Two sealed 6001 bearings (12 × 28 × 8) carry the shaft of a small robot's drive wheel. Something must hold them apart.

- Both sit in one 28 mm bore, between a fixed lip and a retaining ring 25.4 mm away.
- The stack needs 0.2 mm of end play, so that the ring never squeezes the bearings.
- Only the outer rings may be touched. The inner rings, about 17 mm across, turn with the 12 mm shaft.
- It must slide into the bore by hand between the two pressing operations.
- Side loads from the wheel pass along it; it doesn't turn.
- Indoor use, 300 a year.

The length follows from the stack: 25.4 − 2 × 8 − 0.2 = 9.2 mm. That is the one dimension to hold closely, because an error of 0.2 mm would use up all the play.

A plain sleeve does the job, turned from 6061-T6 tube. The outside is 27.8 mm, 0.2 under the bore, so it drops in without a press. The inside is 24 mm: that keeps it 3.5 mm clear of the turning inner rings all round and leaves a 1.9 mm wall, of which the chamfers leave 1.6 mm to bear on the outer ones. Both outer edges have a 0.3 mm chamfer, so they don't catch in the bore.

CAD program (build123d, mm):

```python
"""Axle spacer."""

from build123d import *

EDGE = 0.3
END_PLAY = 0.2  # of the bearings and spacer, between lip and retaining ring
ARM_T = 32
AXLE_BEARING = 28
AXLE_BEARING_W = 8
ARM_LIP = 3
ARM_RECESS = 3.6
AXLE_BEARING_ZS = (ARM_RECESS + END_PLAY, ARM_T - ARM_LIP - AXLE_BEARING_W)


def lathe_section(points):
    """Half the section of a turned piece, from its (radius, z) corners."""
    return Plane.XZ * Face(Wire.make_polygon(points))


def sleeve(outside, inside, length):
    a, b = inside / 2, outside / 2
    with BuildPart() as part:
        revolve(lathe_section([(a, 0), (b - EDGE, 0), (b, EDGE), (b, length - EDGE), (b - EDGE, length), (a, length)]))
    return part.part


AXLE_SPACER = (AXLE_BEARING - 0.2, 24, AXLE_BEARING_ZS[1] - AXLE_BEARING_ZS[0] - AXLE_BEARING_W)

result = sleeve(*AXLE_SPACER)
```
